Spilt drinks and crumbs must not get between a delivery robot's lower compartment and the moulding in front of it. The compartment is a plastic tub, 320 mm wide and 245 high inside, with the bare ends of its 3 mm walls facing forward. The moulding ahead has a mouth 320 mm wide and 235 high with 15 mm corners; it is level with the tub at the top and sides, but its lower edge stands 10 mm above the tub's floor as a lip. When screwed up, the two are 2.1 mm apart. The seal is fitted to the moulding by hand before assembly. 1,500 a year.

Two flat faces 2.1 mm apart suit a flat foam ring. Closed-cell foam 3 mm thick is squeezed by 30%, which seals and still takes up some warp in the mouldings. It comes as adhesive tape stock and is cut on a steel-rule die, a cheap tool for this number.

The opening copies the moulding's mouth, 320 × 235 mm with 15 mm corners, so no foam shows or catches goods. Outside it measures 329 × 251 mm. That makes the sides 4.5 mm wide, which covers the 3 mm wall ends with some room for placing by hand, and the top 3 mm.

The bottom strip is 13 mm wide. It fills the height behind the lip and still reaches under the floor's edge, where a spill collects.

The part in CadQuery (millimetres):

```python
"""Lower mouth gasket."""

import cadquery as cq

MOUTH_W, MOUTH_R, MOUTH = 320, 15, {"lower": (320, 245), "upper": (600, 315)}  # floor height, inside height
MOUTH_LIP, MOUTH_GASKET_T = 10, 3  # the lip keeps goods and spilt drinks in
LINER_WALL = 3

which = "lower"

high = MOUTH[which][1]
gasket = (
    cq.Workplane("XY")
    .rect(MOUTH_W + 3 * LINER_WALL, high + 2 * LINER_WALL)
    .extrude(-MOUTH_GASKET_T)
    .edges("|Z")
    .fillet(MOUTH_R)
)
opening = (
    cq.Workplane("XY")
    .center(0, MOUTH_LIP / 2)
    .rect(MOUTH_W, high - MOUTH_LIP)
    .extrude(-MOUTH_GASKET_T)
    .edges("|Z")
    .fillet(MOUTH_R)
)

result = gasket.cut(opening)
```
